This cover closes the left wheel drive's grease-filled gear case and holds the outer bearings of two shafts; 300 are needed a year, for dusty, damp floors. From the output axis, x rearward and y up in mm, the layshaft lies at (-39.6, 49.9) and the motor at (-50, 0), and the case is rounded about these three at radii 63, 52 and 44; it has M5 threads at (52.7, -39.7), (-71.2, 95.0), (-97.0, 1.6), (-69.9, -42.6), 4 mm dowels at (62.8, 20.4), (-94.6, 49.9), and M6 bolts passing through at (27.9, -59.8), (65.0, -11.5), (46.7, 46.7), (-44.4, 104.7); two solid lugs without holes stand at (-11.5, -65.0), (-13.8, 98.5). The output shaft has a 6004 bearing starting at the joint face, loaded with 1.3 kN, and outside it a 20 x 35 x 7 seal; the layshaft ends in a 6001, and the turning wheel's screw heads pass 19 mm from the joint face at 70 mm radius, and the 24 mm ring behind its hub turns about the output axis 23.5 mm from that face.

Two bearing seats must line up with the case, and the outline is irregular. At 300 a year I sand-cast it in A356 and machine the joint face, bores and screw seats.

The plate is 8 mm thick and follows the case. Only the bearings get more depth: the output boss rises 22 mm from the joint face and the layshaft boss 13 mm, which leaves the latter closed by 4 mm of metal. Side walls have 1.5 degrees of draft, the bosses 3.

The seats are 0.012 mm over the bearings' outside, so the cover slides on over assembled shafts, and 0.25 mm deeper than the bearings, which leaves end float. A chamfer leads the seal into its 35 mm bore. Dowel holes set the alignment; the screw holes only clear.

Gasket compound will glue the joint, so two M5 threads stand over solid metal of the case. Cover screws turned into them jack it off.

The model, in build123d:

```python
"""Left gear cover. z points outward along the output axis, and the joint face lies at z = 178."""

import functools
import math
from build123d import *

CLEAR = {3: 3.4, 4: 4.5, 5: 5.5, 6: 6.6, 8: 9}  # clearance holes, ISO 273 medium
PINION_Z = 17
WHEEL_Z = 85
MODULE_1 = 1
MODULE_2 = 1.25
MOTOR_AT = (-50, 0)
CENTRES_1, CENTRES_2 = MODULE_1 * (PINION_Z + WHEEL_Z) / 2, MODULE_2 * (PINION_Z + WHEEL_Z) / 2
LAY_ANGLE = math.acos((CENTRES_2**2 + MOTOR_AT[0] ** 2 - CENTRES_1**2) / (2 * CENTRES_2 * MOTOR_AT[0]))
LAY_AT = (CENTRES_2 * math.cos(LAY_ANGLE), CENTRES_2 * math.sin(LAY_ANGLE))
CASE_FACE = 178
CAST_DRAFT = 1.5
CASE_LOBES = [(0, 0, 63), (*LAY_AT, 52), (*MOTOR_AT, 44)]
BOSS_R, SMALL_BOSS_R, BOSS_OUT, DOWEL_D = 8, 7, 3, 4
COVER_TOP, COVER_SPOT, COVER_SPOT_D, LAY_BOSS_TOP, OUT_BOSS_TOP, LAY_BOSS_D, OUT_BOSS_D = 186, 184.5, 11, 191, 200, 40, 54
SEAL_D = 35
SEAL_W = 7
SEAL_LIP_D = 22
SEAL_LEAD_IN = 0.8
END_FLOAT, SEAT_PLAY, LEAD_IN = 0.25, 0.012, 0.5  # the outer rings slide in H7 seats
BEARINGS = {"608": (8, 22, 7, 12.5), "6000": (10, 26, 8, 15), "6001": (12, 28, 8, 17.1), "6003": (17, 35, 10, 22.8), "6004": (20, 42, 12, 27), "6202": (15, 35, 11, 21.4)}  # bore, outside, width, inner ring
ON_FLOOR = (Align.CENTER, Align.CENTER, Align.MIN)


def polar(centre, radius, degrees):
    return centre[0] + radius * math.cos(math.radians(degrees)), centre[1] + radius * math.sin(math.radians(degrees))


def round_lobe(lobe, degrees):
    return polar(CASE_LOBES[lobe], CASE_LOBES[lobe][2] + BOSS_OUT, degrees)


MOUNT_BOSSES = [round_lobe(0, -65), round_lobe(0, -10), round_lobe(0, 45), round_lobe(1, 95)]
COVER_BOSSES = [round_lobe(0, -37), round_lobe(1, 125), round_lobe(2, 178), round_lobe(2, 245)]
DOWEL_BOSSES = [round_lobe(0, 18), round_lobe(1, 180)]
JACK_BOSSES = [round_lobe(0, -100), round_lobe(1, 62)]  # two cover screws turned into these lift the cover off its gasket


def hull(*circles):
    """The face round circles (x, y, r), which are listed counter-clockwise."""
    pairs = list(zip(circles, circles[1:] + circles[:1]))
    turns = [math.degrees(math.atan2(b[1] - a[1], b[0] - a[0]) - math.acos((a[2] - b[2]) / math.dist(a[:2], b[:2]))) for a, b in pairs]
    edges = []
    for k, (a, b) in enumerate(pairs):
        sweep_angle = (turns[k] - turns[k - 1]) % 360
        edges.append(Edge.make_three_point_arc(*(polar(a, a[2], turns[k - 1] + sweep_angle * t) for t in (0, 0.5, 1))))
        edges.append(Edge.make_line(polar(a, a[2], turns[k]), polar(b, b[2], turns[k])))
    return Face(Wire(edges))


def turned(*outline):
    """The solid that an outline of (radius, height) sweeps about z; (radius, height, r) arrives by an arc of radius r."""
    with BuildPart() as body:
        with BuildSketch(Plane.XZ):
            with BuildLine():
                for a, b in zip(outline, outline[1:] + outline[:1]):
                    RadiusArc(a[:2], b[:2], b[2]) if len(b) > 2 else Line(a[:2], b[:2])
            make_face()
        revolve(axis=Axis.Z)
    return body.part


def rod(d, z0, z1, at=(0, 0)):
    return Solid.make_cylinder(d / 2, abs(z1 - z0), Plane((*at[:2], min(z0, z1))))


def led_in(d, mouth, floor, at=(0, 0), edge=LEAD_IN):
    """A bore with a chamfer at its mouth."""
    return Pos(*at) * turned((0, mouth), (d / 2 + edge, mouth), (d / 2, mouth + math.copysign(edge, floor - mouth)), (d / 2, floor), (0, floor))


def drafted(z0, z1, inset=0):
    """The gear case's outline with its bosses from z0 to z1, full size at the joint face; with an inset, the room inside it."""
    shrink = [inset + (z - CASE_FACE) * math.tan(math.radians(CAST_DRAFT)) * (-1 if inset else 1) for z in (z0, z1)]
    with BuildPart() as body:
        loft([Pos(0, 0, z) * hull(*[(x, y, r - less) for x, y, r in CASE_LOBES]) for z, less in zip((z0, z1), shrink)], ruled=True)
        if inset:
            fillet(body.edges().group_by(Axis.Z)[0], 3)
        else:
            for r, places in ((BOSS_R, MOUNT_BOSSES), (SMALL_BOSS_R, COVER_BOSSES + DOWEL_BOSSES + JACK_BOSSES)):
                with Locations(*[(*at, z0) for at in places]):
                    Cone(r - shrink[0], r - shrink[1], z1 - z0, align=ON_FLOOR)
    return body.part


def cover_casting(stock=0):
    lean = math.tan(math.radians(2 * CAST_DRAFT))
    with BuildPart() as cover:
        add(drafted(CASE_FACE - stock, COVER_TOP))
        for at, d, top, more in (((0, 0), OUT_BOSS_D, OUT_BOSS_TOP, stock), (LAY_AT, LAY_BOSS_D, LAY_BOSS_TOP, 0)):
            with Locations(at):
                add(turned((0, COVER_TOP), (d / 2 + 3, COVER_TOP), (d / 2, COVER_TOP + 2.8, 3), (d / 2 - lean * (top + more - COVER_TOP - 2.8), top + more), (0, top + more)))
    return cover.part


def cover_bores():
    """Place, diameter and depth of each bore from the inner face, and the depth and size of its lead-in."""
    _, out_d, out_w, _ = BEARINGS["6004"]
    _, lay_d, lay_w, _ = BEARINGS["6001"]
    return [((0, 0), SEAL_LIP_D, OUT_BOSS_TOP - CASE_FACE, None), ((0, 0), SEAL_D, out_w + SEAL_W + 0.5, (out_w + END_FLOAT, SEAL_LEAD_IN)),
            ((0, 0), out_d + SEAT_PLAY, out_w + END_FLOAT, (0, LEAD_IN)), (LAY_AT, 22, lay_w + 1, None), (LAY_AT, lay_d + SEAT_PLAY, lay_w + END_FLOAT, (0, LEAD_IN))]


@functools.cache
def make_left_gear_cover():
    with BuildPart() as cover:
        add(cover_casting())
        for at, d, depth, lead in cover_bores():
            add(led_in(d, CASE_FACE + lead[0], CASE_FACE + depth, at, lead[1]) if lead else rod(d, CASE_FACE, CASE_FACE + depth, at), mode=Mode.SUBTRACT)
        for d, places in ((CLEAR[6], MOUNT_BOSSES), (CLEAR[5], COVER_BOSSES), (DOWEL_D + 0.02, DOWEL_BOSSES), (5, JACK_BOSSES)):
            add([rod(d, CASE_FACE, COVER_TOP, at) for at in places], mode=Mode.SUBTRACT)
        add([rod(COVER_SPOT_D, COVER_SPOT, COVER_TOP, at) for at in MOUNT_BOSSES + COVER_BOSSES], mode=Mode.SUBTRACT)
    return cover.part


result = make_left_gear_cover()
```
